The driver of a walk-behind truck sets speed and direction with the right thumb, by turning a small lever on a cross shaft. The shaft is 8 mm thick, with a flat 3 mm below its axis from 46 to 68 mm off the handle's middle. The housing ends at 45 mm, and a 30 mm round grip on the same axis begins at 71 mm. The lever swings 30° each way; the shaft's own unit centres and stops it. Allow 50 N of thumb force. It must come off for repair, and be easy to see. The housing and grip open in halves, and the shaft then lifts out with its unit. We need 200 a year.

The two thumb wings and the D-shaped bore would draw from a mould along the shaft, but the side screw's hole would need a slide, and 200 a year don't repay such a mould, so I print it in PA12, tumble it smooth and dye it yellow.

The hub fills the gap from 46 to 70 mm, 1 mm short of the grip. A long wing has its tip centre 46 mm from the axis, and a shorter one stands on the other side at 33 mm, for pushing either way. The long wing runs on sideways to 84 mm, over the grip, so the thumb finds it without letting go. It passes about 26 mm from the axis, well clear of the grip's 15 mm radius.

Fifty newtons at 46 mm is 2.3 N m, which the flat in the bore carries. An M4 set screw only stops the hub sliding; it runs in a brass insert, because a thread in nylon wears out.

The model, in CadQuery:

```python
"""Right throttle."""

import math
import cadquery as cq

THROTTLE_FLAT, THROTTLE_SCREW_X, INSERT_DEEP = 3, 58, 12.5


def hull(a, b, x, length):
    """A bar along x, wrapped round two circles (y, z, radius)."""
    along = math.atan2(b[1] - a[1], b[0] - a[0])
    spread = math.acos((a[2] - b[2]) / math.dist(a[:2], b[:2]))

    def rim(c, angle):
        return (c[0] + c[2] * math.cos(angle), c[1] + c[2] * math.sin(angle))

    return (
        cq.Workplane("YZ", origin=(x, 0, 0))
        .moveTo(*rim(a, along + spread))
        .threePointArc(rim(a, along + math.pi), rim(a, along - spread))
        .lineTo(*rim(b, along - spread))
        .threePointArc(rim(b, along), rim(b, along + spread))
        .close()
        .extrude(length)
    )


def throttle():
    """A thumb butterfly on the accelerator's shaft, about its own axis."""
    piece = (
        cq.Workplane("XY")
        .polyline([(46, 0), (46, 22), (70, 20), (70, 0)])
        .close()
        .revolve(360, (0, 0, 0), (1, 0, 0))
    )
    piece = piece.edges("<X").fillet(2)
    piece = piece.edges(">X").fillet(4)

    piece = (
        piece.union(hull((8, 14, 6), (38, 26, 4), 46, 24))
        .union(hull((-8, 14, 6), (-24, 22, 3.5), 46, 24))
        .union(hull((23, 20.3, 4.8), (38, 26, 4), 70, 14))
    )

    radius, flat = 4.15, THROTTLE_FLAT + 0.15
    half = math.sqrt(radius**2 - flat**2)
    bore = (
        cq.Workplane("YZ")
        .moveTo(-half, -flat)
        .threePointArc((0, radius), (half, -flat))
        .close()
        .extrude(70)
    )

    # a brass insert for the set screw, from below
    pocket = cq.Workplane("XY", origin=(THROTTLE_SCREW_X, 0, 0)).circle(5 / 2).extrude(-INSERT_DEEP)
    access = cq.Workplane("XY", origin=(THROTTLE_SCREW_X, 0, -INSERT_DEEP)).circle(6.5 / 2).extrude(-12)

    return piece.cut(bore).cut(pocket).cut(access)


result = throttle()
```
